- Reusable stand of a 96-tip robot rack; it carries a removable tray. Datum: centre of the foot's underside, z up, mm.
- Nest: foot 127.76 × 85.48 ±0.25, R3.18; flange 2.41 high, at least 1.27 wide. Only the rim is supported.
- Tray skirt: lower edge at z 58, outside 122.25 × 79.97, inside 119.85 × 77.57, leaning in 1.5° upward. Centre it and stop it turning.
- Tray ribs: edges at z 77.5, 0.8 wide, along x 0, ±18 and ±36 and along y 0 and ±18. Where they cross at x 0, y 0 they have a recess for a gate mark, 1.2 deep, 5.8 across at the edges and 3.4 at its roof.
- Two tray latches, 26 long and centred on x 0: outer faces at y ±36.19, ends at z 52.5; they bend inward up to 1 mm. Each has a central eye 10.2 long, its sill at z 54.5, sloping 55° from upright.
- Tips: 12 × 8 at 9 pitch, ends at z 41, to be shielded from below.
- Load: 1,100 N down for a second, through the tray's ribs and skirt.
- Wiped with ethanol and bleach.
- 500,000 a year.

Much of the load arrives away from the walls but may leave only at the rim, so webs at x ±18 and y 0 rise between the tips to z 77.5 and meet the tray's ribs. They taper to 0.9 mm at the top. More webs under the floor brace the walls and stop 3 mm above the nest.

I mould it in PP with a straight pull. A floor at the foot would make the wall about 3 mm thick low down, since outside and inside draft oppose each other. At z 39 it clears the tips by 2 mm and keeps the wall to 1.7 mm.

The webs' ends guide the skirt with 0.05 mm a side; four fins at x ±54 stop it turning. Each latch snaps over a barb with 0.8 mm of overlap. The barb sits on a hollow post, so the core can form its back from below without a slide. A column in the long web takes the gate and leaves the flange clean.

CAD program (build123d, mm):

```python
"""Base."""

from math import radians, tan
from build123d import *

FOOT_L, FOOT_W, FOOT_R = 127.76, 85.48, 3.18
FLANGE_H, FLANGE_W = 2.41, 1.3
DRAFT, CORNER_R, EDGE_R = 1.5, 3, 0.4
SEAM_Z, SHOULDER_Z, DECK_Z = 58, 84.5, 93
WALL, ROOT_R, INNER_DRAFT = 1.2, 0.3, 0.5
RIB_T, WEB_T = 0.8, 0.9  # at their free edge: ribs, and the webs that carry the tray
FLOOR_Z, RIM_T = 39, 1  # a closed floor just under the tips, and the wall above it at the seam
WEB_X, WEB_LOW_Z = 18, 3  # webs above and below the floor carry the deck and brace the walls
GUIDE_H, GUIDE_LEAD, PLAY = 8, 15, 0.05  # the webs' ends lead the skirt in and centre it
FIN_X, FIN_W, FIN_LEAD = 54, 3, 2  # four fins near the corners keep it from turning
FEED_D = 2.2  # a column in the long web leads the melt to the middle of the floor
BARB_L, BARB_Z, BARB_LAND, BARB_OUT = 9, 55, 0.4, 0.8  # a barb on a hollow post in the middle of each long wall
BARB_LEAD, BARB_BACK, SHUT_OFF = 45, 55, 3  # its two ramps and its sides, in degrees from upright
DECK_W = 72
DECK_T = 1.5
RIB_H = 14
LATCH_T = 1.1
LATCH_Z = 52.5
LATCH_GAP = 0.3
RIB_Z = DECK_Z - DECK_T - RIB_H


def slope(height, angle=DRAFT):
    return height * tan(radians(angle))


def outline(z, inset=0):
    """Length and width of the rack's tapered outside at height z, less an inset all round."""
    less = 2 * (FLANGE_W + slope(z - FLANGE_H) + inset)
    return FOOT_L - less, FOOT_W - less


def on_wall(z, inset):
    return outline(z, inset)[1] / 2, z


def on_latch(z):
    """The latch's inner and outer face; it carries on the deck's side wall."""
    inner = DECK_W / 2 - WALL + slope(SHOULDER_Z - WALL - z, INNER_DRAFT)
    return (inner, z), (inner + LATCH_T + 2 * slope(z - LATCH_Z, INNER_DRAFT), z)


LATCH_Y = on_latch(BARB_Z)[1][0]
NOSE_Y, POST_Y, SILL_Z = LATCH_Y - BARB_OUT, LATCH_Y + LATCH_GAP, LATCH_Z - LATCH_GAP


def on_lead(z):
    return NOSE_Y + slope(z - BARB_Z - BARB_LAND, BARB_LEAD), z


def on_back(y):
    return y, BARB_Z - (y - NOSE_Y) / slope(1, BARB_BACK)


def stand(part, start, end):
    """Takes a part that is built upward from 0, and stands it at height start, pointing toward height end."""
    return Pos(0, 0, start) * Rot(0 if end > start else 180, 0, 0) * part


def block(size, radius, start, end, draft=DRAFT, edge=0):
    """A block with round corners that has this size at height start and narrows toward height end, where its edge may be rounded."""
    with BuildPart() as part:
        with BuildSketch():
            Rectangle(*size)
        extrude(amount=abs(end - start), taper=draft)
        fillet(part.edges().filter_by(Plane.XY, reverse=True), radius)
        if edge:
            fillet(part.edges().group_by(Axis.Z)[-1], edge)
    return stand(part.part, start, end)


def ribs(xs, ys, start, end, draft=INNER_DRAFT, edge=RIB_T):
    """Cross ribs at xs and long ribs at ys, right through the rack, from their root at height start to their edge at height end."""
    root = edge + 2 * slope(abs(end - start), draft)
    with BuildPart() as part:
        for places, size in ([(x, 0) for x in xs], (root, FOOT_W)), ([(0, y) for y in ys], (FOOT_L, root)):
            with BuildSketch():
                with Locations(places):
                    Rectangle(*size)
            extrude(amount=abs(end - start), taper=draft)
    return stand(part.part, start, end)


def both_sides(profile, length, lean):
    """A (y, z) profile drawn out at the back and at the front. It has this length at the seam, and its ends lean in toward the top."""
    with BuildPart() as part:
        with BuildSketch(Plane.YZ):
            Polygon(*profile, align=None)
            mirror(about=Plane.YZ)
        extrude(amount=length, both=True)
        for way in (1, -1):
            split(bisect_by=Plane((way * length / 2, 0, SEAM_Z), z_dir=(way, 0, slope(1, lean))), keep=Keep.BOTTOM)
    return part.part


def turned(rows):
    """A solid of revolution about z."""
    with BuildPart() as part:
        with BuildSketch(Plane.XZ):
            Polygon((0, rows[-1][1]), *[(d / 2, z) for d, z in reversed(rows)], (0, rows[0][1]), align=None)
        revolve(axis=Axis.Z)
    return part.part


def base_webs():
    """Two cross webs and a long one stand on the floor, and the tray's ribs stand on them."""
    return ribs((-WEB_X, WEB_X), [0], FLOOR_Z, RIB_Z, edge=WEB_T)


def base_room():
    """The room above the floor, in which the tips hang."""
    with BuildPart() as room:
        add(block(outline(SEAM_Z, RIM_T), CORNER_R / 2, SEAM_Z, FLOOR_Z, INNER_DRAFT))
        add(base_webs(), mode=Mode.SUBTRACT)
        fillet(room.edges().group_by(Axis.Z)[0], ROOT_R)
    return room.part


def base_hollow():
    """The room under the floor, less the lower webs, and the room inside the posts up to the barbs' backs."""
    under, roof = FLOOR_Z - WALL, SEAM_Z - WALL
    with BuildPart() as hollow:
        add(block(outline(0, WALL), CORNER_R - WALL, 0, under))
        add(ribs((-WEB_X, WEB_X), [0], under, WEB_LOW_Z), mode=Mode.SUBTRACT)
        fillet(hollow.edges().group_by(Axis.Z)[-1], ROOT_R)
        add(both_sides([on_wall(under - WALL, WALL), on_wall(roof, WALL), on_back(POST_Y), on_back(NOSE_Y),
                        (NOSE_Y - slope(BARB_Z - under + WALL, SHUT_OFF), under - WALL)], BARB_L, SHUT_OFF))
    return hollow.part


top = SEAM_Z + GUIDE_H
with BuildPart() as base:
    # foot flange and body
    with BuildSketch():
        RectangleRounded(FOOT_L, FOOT_W, FOOT_R)
    extrude(amount=FLANGE_H)
    fillet(base.edges().group_by(Axis.Z)[-1], EDGE_R)
    add(block(outline(FLANGE_H), CORNER_R, FLANGE_H, SEAM_Z))
    add(base_room(), mode=Mode.SUBTRACT)
    # the webs rise inside the skirt and end in a lead-in; the feed column stands in the long one
    add(base_webs() & block(outline(SEAM_Z, WALL + PLAY), CORNER_R, SEAM_Z, top))
    add(base_webs() & block(outline(top, WALL + PLAY), CORNER_R, top, RIB_Z, GUIDE_LEAD))
    add(turned([(FEED_D, RIB_Z), (FEED_D + 2 * slope(RIB_Z - FLOOR_Z, INNER_DRAFT), FLOOR_Z)]))
    # corner fins, with a lead-in at their top
    with GridLocations(2 * FIN_X, 0, 2, 1):
        add(both_sides([on_wall(FLOOR_Z, RIM_T / 2), on_wall(SEAM_Z, RIM_T / 2), on_wall(SEAM_Z, WALL + PLAY), on_wall(top - GUIDE_H / 2, WALL + PLAY),
                        on_wall(top, WALL + FIN_LEAD), on_wall(top, WALL + FIN_W), on_wall(FLOOR_Z, 2 * WALL + FIN_W)], RIM_T, INNER_DRAFT))
    # posts, stepped back where the latches hang, and their barbs
    add(both_sides([on_wall(FLOOR_Z, WALL / 2), on_wall(SEAM_Z, WALL / 2), on_lead(SEAM_Z), on_lead(SEAM_Z - WALL), (POST_Y, SILL_Z),
                    (NOSE_Y - WALL, SILL_Z), (NOSE_Y - WALL - slope(SILL_Z - FLOOR_Z, SHUT_OFF), FLOOR_Z)], BARB_L + 2 * WALL, SHUT_OFF))
    add(both_sides([on_back(POST_Y + WALL), on_lead(SEAM_Z), on_lead(BARB_Z + BARB_LAND), on_back(NOSE_Y)], BARB_L, SHUT_OFF))
    add(base_hollow(), mode=Mode.SUBTRACT)

result = base.part
```
